- Job: carries the rubber safety edge round the nose of a mobile robot, and gives the sheet covers a sill to stand on.
- Floor plate: 4 mm thick, 24 to 28 mm above the ground. Its edge lies 1.5 mm inside the body's outline.
- Outline: flanks 430 mm apart, straight to 240 mm ahead of the drive axle, then a 180 mm radius through 28 degrees, a 4 mm land and a 58 mm corner each side; nose 359 mm ahead.
- Safety edge: self-adhesive, 23 mm high, 11 mm thick, from 20 to 43 mm up. Its 6 mm cable sleeve leaves 58 mm right of centre, 35 mm up.
- Covers: 1.5 mm sheet, outer face on the outline, lower edge 43 mm up.
- Wheel arches: an M3 screw each side, 107 mm ahead of the axle and 33 mm up; the wheel opening ends 76 mm ahead.
- Load: 760 N of drive push against an obstacle.
- 200 a year.

The safety edge needs one smooth, unbroken face, so the rim is a single strip of 3 mm mild steel, cut flat with its holes and then bent round the nose.

Its inner face follows the floor plate's edge and is welded there. The outer face stands 1.5 mm proud of the outline, so the cover sheets rest fully on its upper edge. The strip runs from 21 to 43 mm above the ground and back to 76 mm from the axle on both flanks, where the wheel opening begins.

The part above the floor plate is a short cantilever. If 760 N lands 7.5 mm above the plate and spreads over 100 mm of strip, the stress is 5,700 N mm / 150 mm³ = 38 MPa.

A 7 mm hole passes the cable sleeve, and two M3 threads take the arch screws.

CAD program (build123d, mm):

```python
"""Front rim."""

import math
from build123d import *

X, Y, Z = Vector(1, 0, 0), Vector(0, 1, 0), Vector(0, 0, 1)
SIDES = (1, -1)
STANDING = (Align.CENTER, Align.CENTER, Align.MIN)
CUT = Mode.SUBTRACT
HALF_WIDTH, FLANK, SWEEP_R, LAND, CORNER_R = 215, 240, 180, 4, 58
NOSE_SWEEP, TAIL_SWEEP = 28, 12
BUMPER_Z = 20
SILL_Z = 43
RIM_T = 3
SKIN_T = 1.5
RIM_OUT = RIM_T - SKIN_T
WELL_HALF = 76
EDGE_LEAD_X, EDGE_LEAD_Z = -58, 35
FOOT_SCREW = (107, 33)


def polar(r, angle, z=0):
    return Vector(r * math.cos(math.radians(angle)), r * math.sin(math.radians(angle)), z)


def at(point, way=Z, across=None):
    """A place whose z axis points along way."""
    return Location(Plane(origin=point, x_dir=across, z_dir=way))


def boss(start, way, d, length, mode=Mode.ADD):
    with Locations(at(start, way)):
        Cylinder(d / 2, length, align=STANDING, mode=mode)


def drill(start, way, d, depth):
    boss(start, way, d, depth, CUT)


def pad(sketch, start, end, plane=Plane.XY, mode=Mode.ADD):
    """Extrudes a sketch between two heights above a plane."""
    extrude(plane.offset(start) * sketch, end - start, dir=plane.z_dir, mode=mode)


def stations(path, shift=0):
    """The straights (two points) and arcs (three) of a path, shifted to its left.
    A path is (start, heading, moves); a move is a length, or (radius, angle turned to the left)."""
    here, heading, out = Vector(*path[0]), path[1], []
    for move in path[2]:
        left = polar(1, heading + 90)
        if isinstance(move, tuple):
            r, angle = math.copysign(*move), move[1]
            centre = here + left * r
            out.append([centre - polar(r - shift, heading + 90 + angle * f) for f in (0, 0.5, 1)])
            heading += angle
            here = centre - polar(r, heading + 90)
        else:
            out.append([here + left * shift, here + polar(move, heading) + left * shift])
            here += polar(move, heading)
    return out


def edges_of(segments):
    return [Edge.make_line(*points) if len(points) == 2 else Edge.make_three_point_arc(*points) for points in segments]


def closed(segments):
    with BuildSketch() as sketch:
        make_face(edges_of(segments))
    return sketch.sketch


def folded(path, t):
    """The section of a bent sheet that lies left of the path."""
    face, back = stations(path), stations(path, t)
    return closed([*face, *back, [face[0][0], back[0][0]], [face[-1][-1], back[-1][-1]]])


def corner_centre(sweep):
    return Vector(HALF_WIDTH - SWEEP_R, FLANK) + polar(SWEEP_R - CORNER_R, sweep) + polar(LAND, sweep + 90)


def round_end(sweep, out=0):
    corner = [(SWEEP_R + out, sweep), LAND, (CORNER_R + out, 90 - sweep)]
    return [*corner, 2 * corner_centre(sweep).X, *corner[::-1]]


def end_path(end, out, start):
    """Round the nose (end -1) or the tail (end 1), from one flank to the other."""
    moves = round_end(TAIL_SWEEP if end > 0 else NOSE_SWEEP, out)
    return (end * (HALF_WIDTH + out), end * start), 90 * end, [FLANK - start, *moves, FLANK - start]


end = -1

with BuildPart() as piece:
    pad(folded(end_path(end, RIM_OUT, WELL_HALF), RIM_T), BUMPER_Z + 1, SILL_Z)
    for s in SIDES:
        drill((s * (HALF_WIDTH + RIM_OUT), end * FOOT_SCREW[0], FOOT_SCREW[1]), X * -s, 3, RIM_T)
    drill((EDGE_LEAD_X, end * 300, EDGE_LEAD_Z), Y * end, 7, 70)  # for the safety edge's cable sleeve

result = piece.part
```
